The lower side of a mobile robot needs a cover that hides the top of the drive wheel but lets the castors swivel. One design should serve both sides, turned by 180°. Datum, in mm: x from the machine's middle, height from the floor, depth inward from the outer face.

- Mounts: on a deck at height 160, at x = −250, 0 and 250; deck edge at depth 46, but at depth 32 within 20 of the front castor's x, where a pad on the deck reaches out to depth 37 and up to height 175.
- Drive wheel: 125 across, x = 30 on one side and −30 on the other; outer face at depth 11.
- Front castor at x = −310 or +310: head 52 across, height 129 to 147, centred at depth 49.5; its wheel sweeps a radius of 102 below height 125.
- Rear castor, of the same size, at x = +315 or −315: centred at depth 77; it rides on a rocker, so its wheel sweeps up to height 135.
- Ends: neighbours at x = −339 and +377.2.
- Scanners look across at height 188.
- Knocks from shoes; 600 a year.

A shallow tray, vacuum-formed from 3 mm ABS, gives a large stiff cover from a cheap mould, which 600 a year does not outgrow. It is 40 mm deep with 3° of draft, and its rim stiffens the face. It needs no holes: at each mount an ABS block, 60 mm wide and 10 mm thick, is glued behind the face, reaches 14 mm over the deck's edge and is held there by two M5 screws.

A band from 148 to 178 mm high runs the full length, under the scanners' view. Only the middle, ±178 mm, reaches down to 62 mm and hides the upper half of the drive wheel. Arches with 55 mm radii leave the castors free.

The rim would foul the wheel and the castor's head, so it is routed away there. At the wheel, 6 mm of rim stays, 5 mm clear of the tyre. At the castor, 20 mm stays, 3.5 mm clear of the head. The wheel notch is 204 mm long about x = 0, and there is a castor notch at each end, so the same skirt fits either side.

The face ends at x = −335 and +373. The draft widens its rim to x = −337.1 and +375.1, which leaves 1.9 and 2.1 mm to the neighbours. A formed tray of this length varies by about 1 mm at each end, and outgrows the steel deck by another 0.6 mm when it is 20 °C warmer, so it needs 1.6 mm. A face from −336 to +375 would leave only 0.9 and 0.1 mm.

CAD program (build123d, mm):

```python
"""Side skirt."""

import math
from functools import cache
from build123d import *

SHELL_T = 3
SKIRT_DEPTH = 40
SKIRT_TOP = 178
SKIRT_ARCH = 148
SKIRT_HEM = 62
SKIRT_DRAFT = 3
SIDE_SKIRT = (-335, 373, 178)  # from, to, half width of the apron; the draft widens the rim by another 2.1 at each end
FRONT_CASTOR_X = -310
WHEEL_NOTCH, CASTOR_NOTCH = (204, 6), (72, 20)  # in the side skirts' lower rim: length, depth of rim that stays
CAMERAS = [(62, 12), (-62, -12)]  # place across the robot, lean; the camera values serve the front skirt and are unused here
CAMERA_POCKET = (18, 86, 8.5)
CAMERA_Z = 121
RECESS = 6
DOWN = (0, 0, -1)
ON = (Align.CENTER, Align.CENTER, Align.MIN)


def point(frame, x=0, y=0, z=0):
    return [round(v, 3) for v in (frame * Pos(x, y, z)).position]


def drill(patterns):
    """Cuts hole patterns into the part being built."""
    for h in patterns:
        with Locations(*[Plane(origin=at, z_dir=along).location for at, along in h.mouths]):
            Cylinder(h.d / 2, h.depth, align=ON, mode=Mode.SUBTRACT)
            if h.drilled > h.depth:
                Cylinder(h.pilot / 2, h.drilled, align=ON, mode=Mode.SUBTRACT)
            if h.sink:
                Cone(h.sink / 2, 1, h.sink / 2 - 1, align=ON, mode=Mode.SUBTRACT)


def outline(points, plane=Plane.XY):
    """A sketch through corners (x, y) or (x, y, radius)."""
    with BuildSketch() as sketch:
        with BuildLine():
            Polyline(*[p[:2] for p in points], close=True)
        make_face()
        for p in points:
            if len(p) > 2:
                fillet(sketch.vertices().sort_by_distance(p[:2])[0], p[2])
    return plane * sketch.sketch


def oblong(length, width, r, x=0, y=0):
    return [(x + u * length / 2, y + v * width / 2, r) for u, v in ((-1, -1), (1, -1), (1, 1), (-1, 1))]


def inset(points, by):
    """An anticlockwise outline moved inward, with its corner radii kept concentric."""
    moved = []
    for before, p, after in zip(points[-1:] + points[:-1], points, points[1:] + points[:1]):
        a, b = (Vector(p[:2]) - Vector(before[:2])).normalized(), (Vector(after[:2]) - Vector(p[:2])).normalized()
        q = Vector(p[:2]) + Vector(-a.Y - b.Y, a.X + b.X) * (by / (1 + a.dot(b)))
        moved.append((q.X, q.Y, *(r - by * math.copysign(1, a.cross(b).Z) for r in p[2:])))
    return moved


def drafted(points, z0, z1, degrees, mode=Mode.ADD):
    """A prism that has the outline at z0 and narrows by the draft toward z1."""
    narrow = inset(points, abs(z1 - z0) * math.tan(math.radians(degrees)))
    loft([outline(points, Plane.XY.offset(z0)), outline(narrow, Plane.XY.offset(z1))], ruled=True, mode=mode)


def skirt_body(span, wall, past=0, recess=False):
    """A tray with two wheel arches: x along the robot's side, y up, the face at z = 0."""
    a, b, apron = span
    face = [(a, SKIRT_TOP, 8), (a, SKIRT_ARCH, 8), (-apron, SKIRT_ARCH, 55), (-apron, SKIRT_HEM, 9), (apron, SKIRT_HEM, 9), (apron, SKIRT_ARCH, 55), (b, SKIRT_ARCH, 8), (b, SKIRT_TOP, 8)]
    with BuildPart() as body:
        drafted(inset(face, wall * (1 - math.tan(math.radians(SKIRT_DRAFT)))), -wall, -SKIRT_DEPTH - past, -SKIRT_DRAFT)
        fillet(body.faces().sort_by(Axis.Z)[-1].edges(), 6 - wall)
        for camera in CAMERAS * recess:
            drafted(inset(by_camera(camera, oblong(*CAMERA_POCKET)), -0.41 * wall), -RECESS - wall, 1 - wall, -45, Mode.SUBTRACT)
    return body.part


def camera_frame(y, lean):
    return Pos(-y, CAMERA_Z, 0) * Rot(0, 0, lean)


def by_camera(camera, points):
    return [(*point(camera_frame(*camera), x, y)[:2], r) for x, y, r in points]


def side_notches():
    """Room for a drive wheel and a front castor's head, with the skirt on either side: each outline, and the rim that stays."""
    places = [(WHEEL_NOTCH, 0, SKIRT_HEM)] + [(CASTOR_NOTCH, s * FRONT_CASTOR_X, SKIRT_ARCH) for s in (-1, 1)]
    return [(oblong(length, 40, 6, x, edge - 11), rim) for (length, rim), x, edge in places]


def skirt(span, holes=(), windows=(), notches=()):
    skin, room = skirt_body(span, 0, 0, bool(windows)), skirt_body(span, SHELL_T, 1, bool(windows))
    with BuildPart() as shell:
        add(skin)
        add(room, mode=Mode.SUBTRACT)
        for window in windows:
            extrude(outline(window), 15, dir=DOWN, mode=Mode.SUBTRACT)
        for notch, rim in notches:
            extrude(outline(notch, Plane.XY.offset(-rim)), SKIRT_DEPTH, dir=DOWN, mode=Mode.SUBTRACT)
        drill(holes)
    return shell.part


@cache
def make_side_skirt():
    return skirt(SIDE_SKIRT, notches=side_notches())


result = make_side_skirt()
```
